Four M10 bolts hold a robot arm on two hollow steel beams, and pass through them from top to bottom. The beams must not be squeezed flat.

- Beam: 76.2 mm high, 50.8 mm wide, wall 2.3 mm, mild steel, welded and coated afterwards.
- The upper wall has an 11 mm hole for the bolt. The lower wall may be opened as needed.
- Below the beam comes a washer, 20 mm outside and 10.5 mm inside.
- Each bolt is tightened to 15 kN; the arm pulls on it with up to 2 kN.

We need 480 a year.

Tightened across the hollow section, the bolt would bend its 2.3 mm walls inward and lose its tension. A tube round the bolt carries the clamping force instead.

I take steel tube of 15.875 mm with a 2.4 mm wall. Its bore of 11.1 mm passes the M10 bolt. The ring has 102 mm² of section, so 15 kN gives 148 MPa, below the 235 MPa yield of S235.

The length is 73.9 mm, the beam's height less one wall. The sleeve goes in through the lower wall, stops against the inside of the upper one and ends flush below, where the washer bears on it. It can be welded round that lower end. The bead lies under the 20 mm washer, so it is ground flush with the beam before coating.

It is sawn square and tumbled, which takes the burrs off both bearing ends. Nothing else needs machining.

The part in CadQuery (millimetres):

```python
"""Arm bolt sleeve."""

import cadquery as cq

TALL_TUBE = 76.2
TUBE_WALL = 2.3
SLEEVES = {6: (11.112, 2, 11.5), 10: (15.875, 2.4, 16)}     # by bolt: the sleeve across, its wall, and its hole in the underside of the cross member

m = 10
long = TALL_TUBE - TUBE_WALL

d, wall, _ = SLEEVES[m]
result = cq.Workplane("XY").circle(d / 2).circle(d / 2 - wall).extrude(long)
```
